The thumb of a prosthetic hand swings through 70 degrees on a fixed upright axle, a hardened 4 mm dowel. It needs a bearing at each end of its root, the same part at both, so 52 a year.

The thumb is a hollow aluminium casting. Measured inward from its end faces, the metal round the axle is 4.5 mm thick at the bottom and 4.1 mm at the top. The palm's faces stand 0.49 mm below the lower end face and 0.69 mm above the upper one. The thumb must not rub on them with its paint.

A pinch loads each bearing with up to 150 N across the axle. Some of the 53 N at the thumb's tip can also act along it. Motion is slow, a few hundred swings a day, greased, with sweat about.

Cast aluminium should not run on a hardened pin, so I put bronze between them. Phosphor bronze bar, turned and reamed, suits a small plain ring.

The bush enters the casting by 4 mm, just less than the thinner wall. With its flange the bore is 4.4 mm long, and 150 N over 4 × 4.4 mm is 8.5 MPa, which is low for slow greased bronze.

The seat is 5 mm, pressed with 0.03 mm of interference. That leaves a wall of about half a millimetre, and the thumb keeps its metal. The bore is 4.03 mm. Pressing closes it by about 0.02 mm, which can leave no play on an m6 dowel of up to 4.012 mm, so a 4.03 mm reamer must be passed through both bushes once they are in the thumb.

The flange is 7 mm wide and 0.4 mm thick. It fills most of the 0.49 mm gap at the bottom, so bronze meets the palm before paint does, with 0.09 mm to spare. The seat's end has a lead-in for pressing.

The part in CadQuery (millimetres):

```python
"""Thumb bush."""

import cadquery as cq

AXLE_D = 4
YOKE_PLAY = 0.03
BUSHES = {"Thumb bush": (AXLE_D + YOKE_PLAY, 5, 4, 0.03, 7, 0.4)}
LEAD_IN = 0.3


def bush_profile(name):
    """The flange lies under z = 0. Seat and bore have a lead-in."""
    bore, seat, length, tight, flange, under = BUSHES[name]
    r, b, lead = (seat + tight) / 2, bore / 2, min(LEAD_IN, (seat - bore) / 7)
    tail = [(flange / 2, -under), (flange / 2, 0), (r, 0)]
    return [(b, -under), *tail, (r, length - LEAD_IN), (r - lead, length), (b + lead, length), (b, length - lead)]


profile = bush_profile("Thumb bush")

result = cq.Workplane("XZ").polyline(profile).close().revolve(360, (0, 0), (0, 1))
```
